Design the pinion shaft that brings one motor's power into a robot's wrist. Distances are from its driven end.
- Drive: a sleeve with an inside spline of 16 teeth, module 0.8, 20°, over the first 19 mm. Its tooth spaces are 1.157 mm wide on the pitch circle.
- Lip seal for a 15 mm shaft, from 30 to 37 mm.
- Ball bearings 15 × 32 × 9 mm, from 59 to 68 mm and from 116 to 125 mm. Their inner rings are pressed on, their outer rings slide.
- Mating wheel: 58 teeth, module 2, 20°, on a centre distance of 82 mm, with teeth from 72 to 90 mm.
- Seal and rear bearing go on over the spline.
- 18 N·m at peak; up to 6,900 rpm, in oil.
- 1,000 a year.

With module 2 and 82 mm between centres, 58 teeth on the wheel leave 24 for the pinion. Its tip is 52 mm, and the tooth force is 18 / 0.024 = 750 N.

Shaft, pinion and spline are one piece. A separate gear would need a key and a fit that could run out at this speed. The blank is turned from 16MnCr5, both sets of teeth are hobbed, and the piece is case-hardened and ground on its journals. The pitch line runs at 17 m/s, which is fast for teeth that aren't ground, so noise has to be tested.

The spline's tip is 14.4 mm, less than the 15 mm journal, which lets the bearing pass over it. The seal's lip is made smaller than its shaft and would be cut by the teeth, so the seal goes on over a thin, smooth sleeve that covers spline and neck. Behind the spline a neck of 10.6 mm gives the hob 12 mm to run out. This is the weakest section, at 18,000 / 234 = 77 MPa in shear. Shoulders of 20 mm stop both inner rings, and the journals are 15.011 mm for a firm press fit. With this size from 28 mm on, the rear bearing would be pressed along the seal's track and could score it, and then the seal would leak. So the shaft is ground to 14.97 mm from 28 to 58 mm. That is 0.02 mm less than the bearing's smallest bore, so the bearing passes freely, and the seal accepts it.

The part in FreeCAD (millimetres):

```python
"""Pinion shaft 5. Its axis is z: the driven end lies at z = -468, and the other end at z = -343."""

import math
import FreeCAD as App
import Part
from FreeCAD import Vector

GEAR_FLOOR = -400
GEAR_SPLIT = -352
Z_AXIS = Vector(0, 0, 1)


def polar(r, angle, z):
    return Vector(r * math.cos(math.radians(angle)), r * math.sin(math.radians(angle)), z)


def turned(points):
    """Revolves a closed profile in the XZ plane about the z axis."""
    half = Part.Face(Part.makePolygon(points + points[:1]))
    return half.revolve(Vector(), Z_AXIS, 360)


def solid(profile):
    """Closes an outer profile along the axis."""
    return [(0, profile[0][1]), *profile, (0, profile[-1][1])]


def broken(profile, edge=0.5):
    """A closed turning profile of (diameter, height) whose square outside corners are chamfered."""
    points, out = [Vector(d / 2, 0, z) for d, z in dict.fromkeys(profile)], []
    way = sum(a.cross(b).y for a, b in zip(points, points[1:] + points[:1]))
    for before, here, after in zip(points[-1:] + points, points, points[1:] + points[:1]):
        a, b = before - here, after - here
        size = min(edge, 0.3 * a.Length, 0.3 * b.Length)
        sharp = here.x > 0 and abs(a.dot(b)) < 1e-6 and b.cross(a).y * way > 0 and size >= 0.2
        out += [here + a * (size / a.Length), here + b * (size / b.Length)] if sharp else [here]
    return out


def stepped(start, *steps):
    """One side of a profile: from the height start, each (diameter, height) runs to that height."""
    heights = [start, *(z for _, z in steps)]
    return [point for (d, z), last in zip(steps, heights) for point in ((d, last), (d, z))]


# Gears are (module, teeth)
PINION = (2, 24)
BACKLASH = 0.12
PINION_JOURNAL = 15.011
SEAL_TRACK = (14.97, GEAR_FLOOR - 10)  # diameter and end; the rear bearing passes it freely on the way to its journal
WHEEL_X = (-396, -378)
PINION_SPLINE, PINION_SPLINE_LENGTH, RUN_OUT = (0.8, 16), 16, 12
PINION_END = -468


def tip_d(gear):
    module, teeth = gear
    return module * (teeth + 2)


def neck_d(gear):
    """Behind a spline, where the hob runs out."""
    module, teeth = gear
    return module * (teeth - 2.5) - 0.2


def flank(module, teeth, backlash):
    """(radius, half the tooth's angle) from the start of the involute to the tip."""
    pressure, pitch = math.radians(20), module * teeth / 2
    base, roll = pitch * math.cos(pressure), lambda a: math.tan(a) - a
    low = max(base, pitch - 1.05 * module)
    radii = [low + (pitch + module - low) * (k / 4) ** 1.5 for k in range(5)]
    return [(r, math.degrees((math.pi * module / 2 - backlash) / (2 * pitch) + roll(pressure) - roll(math.acos(base / r)))) for r in radii]


def cut_teeth(body, gear, z0, z1, backlash=BACKLASH):
    module, teeth = gear
    side, root, step = flank(module, teeth, backlash), module * (teeth - 2.5) / 2, 180 / teeth
    foot = step - side[0][1] - math.degrees(0.2 * module / root)

    flanks, starts, ends, waist = [], [], [], []
    for way in (-1, 1):
        points = [polar(r, step + way * (step - angle), z0) for r, angle in side]
        curve = Part.BSplineCurve()
        curve.interpolate(points)
        flanks.append(curve.toShape())
        starts.append(points[0])
        ends.append(points[-1])
        waist.append(polar(root + 0.2 * module, step + way * (step - side[0][1]), z0))

    bottom = Part.makePolygon([starts[0], waist[0], polar(root, step - foot, z0),
                               polar(root, step + foot, z0), waist[1], starts[1]])
    top = Part.makePolygon([ends[0], polar(tip_d(gear) / 2 + module, step, z0), ends[1]])
    outline = Part.Wire([flanks[0], *top.Edges, flanks[1], *reversed(bottom.Edges)])
    gap = Part.Face(outline).extrude(Vector(0, 0, z1 - z0))
    return body.cut([gap.rotated(Vector(), Z_AXIS, 2 * step * k) for k in range(teeth)])


PINION_SPLINE_Z = (PINION_END, PINION_END + PINION_SPLINE_LENGTH)
PINION_SHAFT = broken(solid(stepped(
    PINION_END,
    (tip_d(PINION_SPLINE), PINION_SPLINE_Z[1]),
    (neck_d(PINION_SPLINE), PINION_SPLINE_Z[1] + RUN_OUT),
    SEAL_TRACK,
    (PINION_JOURNAL, GEAR_FLOOR),
    (20, WHEEL_X[0]),
    (tip_d(PINION), WHEEL_X[1]),
    (20, GEAR_SPLIT),
    (PINION_JOURNAL, GEAR_SPLIT + 9),
)), 0.4)

# At 9 degrees the seam of the turned faces falls in a tooth gap of both the pinion and the spline
shaft = turned(PINION_SHAFT).rotated(Vector(), Z_AXIS, 9)
shaft = cut_teeth(shaft, PINION, *WHEEL_X)
shaft = cut_teeth(shaft, PINION_SPLINE, *PINION_SPLINE_Z)

result = shaft
Part.show(result)
```
